A robot's gripper has two long fingers that reach out to one side to hold a dish's knob. Datum: x from the tool's axis, z from the jaw block's top.

- Jaw block below: M4 screws at x = −12 and 8 that reach 10 mm up; 4 mm dowels at x = −2 and 24, 6 mm up. All lie 5 mm behind the finger's inner face.
- Grip pad on the inner face at (85, 126.3), tilted 16.5°, standing out 41 mm toward the other finger: a 4 mm dowel in the middle and M3 countersunk screws 8 mm to each side, put in from the outer face.
- Both fingers reach toward +x, so their inner faces are opposite.
- Each pad closes with 100 N and may take 130 N along x as well. The jaws have 3 mm of travel to spare.
- 2,400 a year, two per arm.

A flat finger, profiled from 10 mm plate, keeps every hole on a plain face. The pad holes are countersunk on both sides, so one part serves left and right.

It has a foot 52 mm long and 14 mm high, a stem 12 mm wide, and a tilted arm about 11 mm deep that carries the pad. The stem is worst just above the fillet at the foot, 106 mm below the pad. The grip bends it to 53 MPa and the side load to 58. The crank, and the side load at the pad's far end, add 48 MPa of twist: about 140 MPa together, half of what 6061-T6 yields at.

Stiffness is the price of the slim stem. At 100 N the pad gives way by about 1.5 mm, which the spare travel covers. The dowels, 26 mm apart, take the twist at the foot with up to about 600 N. The screws have only 5 mm of lever in the 10 mm foot and hold 1.3 kN each against the grip alone, so they must be drawn up properly.

CAD program (OpenSCAD, mm):

```openscad
/* Finger, drawn lying flat: y is the height over the jaw block's top, and z = 0 is the middle of the plate. */

$fn = 96;
eps = 0.01;

CLEAR = 3.4;  // clearance hole of an M3 screw
SINK_R = 2.24 * 3 / 2;
TAP_D = 4;
DOWEL_D = 4;
DOWEL_L = 12;
FINGER_T = 10;
FINGER_SPOTS = [-12, 8];  // x of the screws
FINGER_PIN_SPOTS = [-2, 24];  // x of the dowels
// x, y, corner radius
FINGER_OUTLINE = [[-22, 0, 1], [30, 0, 1], [30, 104, 6], [104, 126, 2], [101, 137, 2], [18, 112, 6], [18, 14, 6], [-22, 14, 2]];
FINGER_PAD_SPOTS = [8, -8];
FINGER_PAD_AT = [85, 126.3];
FINGER_TILT = 16.5;

function unit(v) = v / norm(v);
function xy(c) = [c[0], c[1]];

// Points of the arc that rounds corner p between its neighbours a and b.
function corner_arc(a, p, b, r, steps = 24) =
    let (u = unit(a - p),
         v = unit(b - p),
         half = acos(u * v) / 2,
         centre = p + unit(u + v) * r / sin(half),
         start = p + u * r / tan(half) - centre,
         from = atan2(start[1], start[0]),
         sweep = sign(cross(v, u)) * (180 - 2 * half))
    [for (i = [0 : steps])
        let (t = from + sweep * i / steps)
        centre + r * [cos(t), sin(t)]];

// A polygon through [x, y, corner radius].
module rounded(corners) {
    n = len(corners);
    polygon([for (i = [0 : n - 1])
        each corner_arc(xy(corners[(i + n - 1) % n]), xy(corners[i]),
                        xy(corners[(i + 1) % n]), corners[i][2])]);
}

// A through hole along z, countersunk from both faces.
module double_sink() {
    cylinder(h = FINGER_T + 2 * eps, d = CLEAR, center = true);
    for (side = [0, 1])
        mirror([0, 0, side])
            translate([0, 0, FINGER_T / 2 - SINK_R])
                cylinder(h = SINK_R + eps, r1 = 0, r2 = SINK_R + eps);
}

// A blind reamed hole down from z = 0; it ends in the drill's point.
module ream(d, depth) {
    pilot = d - 0.2;
    rotate_extrude()
        polygon([[0, eps], [0, -depth - 1 - 0.3 * pilot],
                 [pilot / 2, -depth - 1], [pilot / 2, -depth],
                 [d / 2, -depth], [d / 2, eps]]);
}

module finger() {
    difference() {
        linear_extrude(height = FINGER_T, center = true)
            rounded(FINGER_OUTLINE);

        translate(FINGER_PAD_AT) {
            // so that one finger serves either side
            rotate(FINGER_TILT)
                for (x = FINGER_PAD_SPOTS)
                    translate([x, 0, 0])
                        double_sink();
            cylinder(h = FINGER_T + 2 * eps, d = DOWEL_D, center = true);
        }

        for (x = FINGER_SPOTS)
            translate([x, -eps, 0])
                rotate([-90, 0, 0])
                    cylinder(h = FINGER_OUTLINE[7][1] + 2 * eps, d = TAP_D);

        for (x = FINGER_PIN_SPOTS)
            translate([x, 0, 0])
                rotate([90, 0, 0])
                    ream(DOWEL_D, DOWEL_L / 2);
    }
}

finger();
```
